- Holds a fan motor in the throat of a vacuum chamber and leads air to the impeller. 60,000 a year.
- Datum: fan axis; z = 0 on the chamber cover's top; mm.
- Cover: opening of radius 17.2, cut flat at x ±14.7. Foam gasket round it, radius 17.2 to 20.4, 1.5 thick. Four posts, tops z 4.5, on radius 41.5 at 100, 165, 280 and 345°, for 2.6 screws.
- Motor: Ø24 x 24, hangs below its face at z 0.5. Three M2 holes on a 16 circle; shaft upward.
- Impeller: turning neck, outer radius 16.8, mouth at z 5.3; plate underside z 7.5.
- Hood: stands on this part at z 6.5, radius 38.5.
- Three motor cores, Ø1.35, leave at 290°. A battery lead of three Ø1 cores, 2.2 across, passes along y at (-41.1, -6), z 9.5.
- Shell: a ledge with its underside at z 12, from x -43.1 outward, starts 0.9 mm outside the lead.
- 25,000 rpm, 6,500 Pa, warm motor.

The motor should sit in the air that it moves, so that the air cools it. It hangs from a 1.5 mm deck on four ribs, 2 mm thick, with an open ring between can and throat. PA6-GF30 keeps the deck stiff when the motor is warm, and moulding makes it all one piece.

The ribs run on down past the cover. Their inner edges centre the can and their outer edges, at radius 17.0, centre the mount in the opening. Their tops end at z 4, 1.3 mm under the turning neck. The upper part of each rib, which joins the throat's wall, starts at the wall's foot, z 1. If it started at the deck's top, z 2, a slit 0.2 mm wide and 1 mm deep would part the rib from the wall below it, and the thin blade of steel that moulds it would soon break.

The neck runs about 0.4 mm inside the throat, which limits the air that leaks back without any rubbing. The throat's foot squeezes the gasket from 1.5 to 1 mm. Three notches in it press the cores into the foam. The 2 mm plate carries the screws and hood, and a small fork holds the battery's lead. The fork is 5 mm high: its tip at z 11.5 leaves 0.5 mm under the shell's ledge and still reaches past the lead's top at z 10.6. At 5.5 mm it would touch the ledge, with nothing left for tolerances.

The model, in CadQuery:

```python
"""Fan mount. The motor hangs bare from a deck on four ribs, so that all the air washes its can.

Here z = 0 lies 46.5 below the cover's top.
"""

from math import cos, radians, sin, tan
import cadquery as cq

WALL = 2.0
DRAFT = 0.7
PLENUM_Z = 43.5
COVER_Z = PLENUM_Z + 1  # the cover's underside, 1 above the chamber's walls
COVER_TOP = COVER_Z + WALL
THROAT_R = 17.2
CLEAR = 2.9
FAN_MOTOR_D = 24
FAN_MOTOR_Z = 47
FAN_MOTOR_HOLES = 16
MOUNT_R, MOUNT_Z, MOUNT_TOP = 38.5, 51, 53
FAN_SCREW_R = 41.5
FAN_SCREW_ANGLES = (100, 165, 280, 345)
FAN_SCREWS = [(FAN_SCREW_R * cos(radians(a)), FAN_SCREW_R * sin(radians(a))) for a in FAN_SCREW_ANGLES]
FAN_LEAD_ANGLE, FAN_CORE_D, FAN_CORE_PITCH = 290, 1.35, 2.4  # three notches in the mount press the cores into its gasket
FORK_X, FORK_Y, FORK_GAP, FORK_T, FORK_H = -41.1, -6, 2.2, 1.3, 5  # holds the battery's lead off the fan's outlet, and stays 0.5 under the shell's ledge


def drafted(x0, x1, y0, y1, z0, z1, angle=DRAFT):
    """The rectangle at z0, drawn to z1 and narrowing on the way."""
    way = 1 if z1 > z0 else -1
    plane = cq.Plane(((x0 + x1) / 2, (y0 + y1) / 2, z0), (1, 0, 0), (0, 0, way))
    return cq.Workplane(plane).rect(x1 - x0, y1 - y0).extrude(abs(z1 - z0), taper=angle)


def post(d, z0, z1, angle=DRAFT):
    """A round post of diameter d at z0 that widens toward z1."""
    top_r = d / 2 + abs(z1 - z0) * tan(radians(angle))
    return (
        cq.Workplane("XZ")
        .polyline([(0, z0), (d / 2, z0), (top_r, z1), (0, z1)])
        .close()
        .revolve(360, (0, 0, 0), (0, 1, 0))
    )


MOTOR_DECK_TOP = FAN_MOTOR_Z + 1.5

r, foot = FAN_MOTOR_D / 2 + 0.05, COVER_TOP + 1

mount = cq.Workplane("XY", origin=(0, 0, MOUNT_Z)).circle(MOUNT_R).extrude(MOUNT_TOP - MOUNT_Z)
ear = (
    cq.Workplane("XY", origin=(0, 0, MOUNT_Z))
    .center((MOUNT_R - 2 + FAN_SCREW_R) / 2, 0)
    .slot2D(FAN_SCREW_R - MOUNT_R + 2 + 2 * 3.3, 2 * 3.3)
    .extrude(MOUNT_TOP - MOUNT_Z)
)
for angle in FAN_SCREW_ANGLES:
    mount = mount.union(ear.rotate((0, 0, 0), (0, 0, 1), angle))
mount = mount.union(
    drafted(FORK_X - FORK_GAP / 2 - FORK_T, 2 - MOUNT_R, FORK_Y - 2.2, FORK_Y + 2.2, MOUNT_Z, MOUNT_TOP, angle=0)
)
mount = mount.pushPoints(FAN_SCREWS).circle(CLEAR / 2).cutThruAll()

for side in (-1, 1):
    x = FORK_X + side * (FORK_GAP + FORK_T) / 2
    mount = mount.union(
        drafted(x - FORK_T / 2, x + FORK_T / 2, FORK_Y - 2, FORK_Y + 2, MOUNT_TOP, MOUNT_TOP + FORK_H)
    )

mount = mount.union(post(2 * THROAT_R + 4.6, foot, MOUNT_Z))
mount = mount.cut(post(2 * THROAT_R, foot, MOUNT_TOP))

deck = (
    cq.Workplane("XY", origin=(0, 0, FAN_MOTOR_Z))
    .circle(r + 0.3)
    .circle(2.5)
    .extrude(MOTOR_DECK_TOP - FAN_MOTOR_Z)
)
mount = mount.union(deck)

# ribs; their lower ends centre the motor and the mount, their tops stay 1.3 under the shroud's neck
lower_rib = drafted(r, THROAT_R - 0.2, -1, 1, foot, COVER_Z - 4.5)
upper_rib = drafted(r - 1.5, THROAT_R + 1, -1, 1, foot, MOUNT_Z - 0.5)  # joins the wall from its foot up, so that no slit is left
for angle in (45, 135, 225, 315):
    mount = mount.union(lower_rib.rotate((0, 0, 0), (0, 0, 1), angle))
    mount = mount.union(upper_rib.rotate((0, 0, 0), (0, 0, 1), angle))

notches = (
    cq.Workplane("YZ", origin=(THROAT_R - 1, 0, foot))
    .rarray(FAN_CORE_PITCH, 1, 3, 1)
    .slot2D(2 * (FAN_CORE_D - 0.25), FAN_CORE_D, 90)
    .extrude(5)
    .rotate((0, 0, 0), (0, 0, 1), FAN_LEAD_ANGLE)
)
mount = mount.cut(notches)

motor_holes = (
    cq.Workplane("XY", origin=(0, 0, FAN_MOTOR_Z))
    .polarArray(FAN_MOTOR_HOLES / 2, 0, 360, 3)
    .circle(1.15)
    .extrude(2)
)
mount = mount.cut(motor_holes)

result = mount
```
